A 10 inch filter hangs under a shelf in a chemical cabinet; this part joins cartridge, bowl and pipes. The liquid is aqueous acid, alkali or peroxide at up to 5.5 bar.

Take the filter's vertical axis and the height of the ports as zero. The shelf's underside is at +80, with two M8 screws at x ±43, y 25, reaching 20 mm below it. All ports are G1/2, sealed on their faces: inlet at y 55, outlets at x -55, y -18 and y 20. The cabinet's wall is at x 68.

The bowl screws in from below, thread 100 x 3, 20 long, until its rim stops at -30. Its bore is 84, and an O-ring 88 x 2.5 seals the rim. The cartridge's spigot, 44.5 in diameter, reaches 14 above the rim; its shoulder is 52 across. Unfiltered liquid must enter outside that shoulder. 80 a year.

Polypropylene suits the liquids. The head is milled from slab, 110 mm square and 130 high, then bored and threaded on the lathe. Square sides give the ports flat sealing faces and leave 13 mm to the wall.

Pressure on the 93 mm seal pushes the bowl down with 0.55 x 6,790 = 3.7 kN. Over 15 mm of engaged thread that is about 1.6 MPa in shear, so a coarse plastic thread is enough.

The inlet turns down through a 12 mm hole at y 35, which opens between the cartridge's shoulder and the bowl. The spigot's socket is 40 deep, so both outlets enter it above the spigot. A short taper at its mouth leads the spigot in.

The outlet at y 20 passes the feed hole with a wall of only 2 mm. That wall sees just the pressure drop of the filter, but the drilling depths must be kept. The inlet's 14 mm bore ends only 3 mm from the same outlet, and a common 118 degree drill has a point 4.2 mm long. Its depth of 25 must therefore be counted to the drill's tip: at full diameter the point would break through and let unfiltered liquid into the outlet. The O-ring's groove is 2 mm deep, a squeeze of 0.5.

The model, in CadQuery:

```python
"""Filter head."""

import cadquery as cq

COARSE = {4: 0.7, 5: 0.8, 6: 1, 8: 1.25, 10: 1.5, 12: 1.75, 14: 2}
FILTER_TAP = (8, 22)
SHEET = 12
SHELF_Z = 1975
SOFFIT_Z = SHELF_Z - SHEET
PORT_D = 20.96
PORT_PITCH = 1.814
PORT_DEPTH = 13
PORT_BORE = 14
FILTER_Z = 1883
SEAL_DEPTH = 2
FILTER_W, FILTER_TOP, FILTER_RIM, FILTER_SCREWS, FILTER_OUTLETS = 110, SOFFIT_Z - FILTER_Z, -30, ((-43, 25), (43, 25)), (-18, 20)
BOWL_THREAD = 100
BOWL_SKIRT = 20
BOWL_SEAL = (86.4, 93)
SPIGOT_D = 44.5
SPIGOT_DEPTH = 40
FILTER_FEED_Y = 35
FILTER_INLET_L = 25
FILTER_FEED_D = 12


def drill(body, d, face, points, depth):
    return body.copyWorkplane(face).pushPoints(points).hole(d, depth)


def core_size(d, pitch):
    """The stock drill for a tapped hole."""
    return round(d - pitch, 1) if d - pitch < 13 else round(2 * (d - pitch)) / 2


def tap(body, d, pitch, face, points, depth):
    """A blind thread, with two pitches of core hole under it."""
    body = drill(body, core_size(d, pitch), face, points, depth + 2 * pitch)
    return drill(body, d, face, points, depth)


def screw_holes(body, face, points, d, depth):
    return tap(body, d, COARSE[d], face, points, depth)


def port(body, face, points, depth):
    body = tap(body, PORT_D, PORT_PITCH, face, points, PORT_DEPTH)
    return drill(body, PORT_BORE, face, points, depth)


half, height = FILTER_W / 2, FILTER_TOP - FILTER_RIM + BOWL_SKIRT
rim = cq.Workplane("XY", origin=(0, 0, FILTER_RIM))
top = cq.Workplane("XY", origin=(0, 0, FILTER_TOP))
inlet_face = cq.Workplane("ZX", origin=(0, half, 0))
outlet_face = cq.Workplane("ZY", origin=(-half, 0, 0))

part = (
    cq.Workplane("XY", origin=(0, 0, FILTER_RIM - BOWL_SKIRT))
    .rect(FILTER_W, FILTER_W)
    .extrude(height)
    .edges("|Z")
    .fillet(6)
)
part = drill(part, BOWL_THREAD, rim, [(0, 0)], BOWL_SKIRT)

seal = rim.circle(BOWL_SEAL[1] / 2).circle(BOWL_SEAL[0] / 2).extrude(SEAL_DEPTH)
spigot = (
    cq.Workplane("XZ")
    .polyline([
        (0, FILTER_RIM),
        (SPIGOT_D / 2 + 1, FILTER_RIM),
        (SPIGOT_D / 2, FILTER_RIM + 2),
        (SPIGOT_D / 2, FILTER_RIM + SPIGOT_DEPTH),
        (0, FILTER_RIM + SPIGOT_DEPTH),
    ])
    .close()
    .revolve(360, (0, 0, 0), (0, 1, 0))
)
part = part.cut(seal).cut(spigot)

part = port(part, inlet_face, [(0, 0)], FILTER_INLET_L)
part = drill(part, FILTER_FEED_D, cq.Workplane("XY"), [(0, FILTER_FEED_Y)], -FILTER_RIM)
part = port(part, outlet_face, [(0, y) for y in FILTER_OUTLETS], half)
part = screw_holes(part, top, FILTER_SCREWS, *FILTER_TAP)

result = part
```
